Needed: an adjustable end stop for the piston of a rotary table. The fitter turns it from outside to set the table's end angle, then locks it with a nut.

- It screws through a cover 12 thick, tapped M10 × 1.
- A seal washer 1.8 thick and a nut 8 high go on outside. The nut must keep its full thread at every setting.
- Measured from the cover's inner face, the tip must reach from 0.7 to 14.0 inward.
- The piston's flat end meets the tip. A rubber pad there takes the first touch: head 6 across, standing 1.1 proud, about 6.4 long, with a 3.8 stem that ends 10 behind the tip and must hold by its own grip. A 1.5 vent hole runs through the pad from end to end.
- Once the pad is flush, the stop itself must carry the thrust, up to 509 N, so that the angle doesn't creep.
- Air at 1 MPa inside, factory air outside.
- 24,000 a year.

Length follows from the deepest setting: 14.0 + 12 + 1.8 + 8 = 35.8. I make it 37.5, so the nut is still fully engaged there and 1.7 stands out. There is no head, because the nut has to pass over the end. A 5 mm hexagon socket turns the bolt.

The tip has a cup 7 across and 5 deep. It gives the 6 mm pad room to bulge until it is flush. A 3.5 hole behind grips the 3.8 stem and runs to 11, past the stem's end. It is blind, so the air behind the stem gets out through the pad's vent.

Round the cup, a flat steel rim is left between 7 and 8.4 across, 16.9 mm². At 509 N it bears 30 MPa, which is little for this steel.

At 24,000 a year, the blank is cold formed from 23MnB4 with its socket. The thread is rolled and the tip drilled. Nickel plating protects it from factory air.

The part in CadQuery (millimetres):

```python
"""Stop bolt. The tip is at z = 0."""

import math
import cadquery as cq

stop_d = 10
bolt_l, bolt_chamfer, bolt_socket, bolt_socket_depth = 37.5, 0.8, 5, 5
cup_d, cup_depth, pad_hole_d, pad_hole_depth, jig_drill_angle = 7, 5, 3.5, 11, 118


def drill_point(d, angle):
    return d / 2 / math.tan(math.radians(angle / 2))


def blind_hole(d, depth, angle):
    """A drilled hole, from z = 0 up."""
    return (
        cq.Workplane("XZ")
        .polyline([(0, 0), (d / 2, 0), (d / 2, depth), (0, depth + drill_point(d, angle))])
        .close()
        .revolve(360, (0, 0), (0, 1))
    )


bolt = (
    cq.Workplane("XY")
    .circle(stop_d / 2)
    .extrude(bolt_l)
    .edges("%CIRCLE")
    .chamfer(bolt_chamfer)
)
socket = (
    cq.Workplane("XY")
    .workplane(offset=bolt_l)
    .polygon(6, bolt_socket / math.cos(math.radians(30)))
    .extrude(-bolt_socket_depth)
)
bolt = bolt.cut(socket)
for d, depth in ((cup_d, cup_depth), (pad_hole_d, pad_hole_depth)):
    bolt = bolt.cut(blind_hole(d, depth, jig_drill_angle))

result = bolt
```
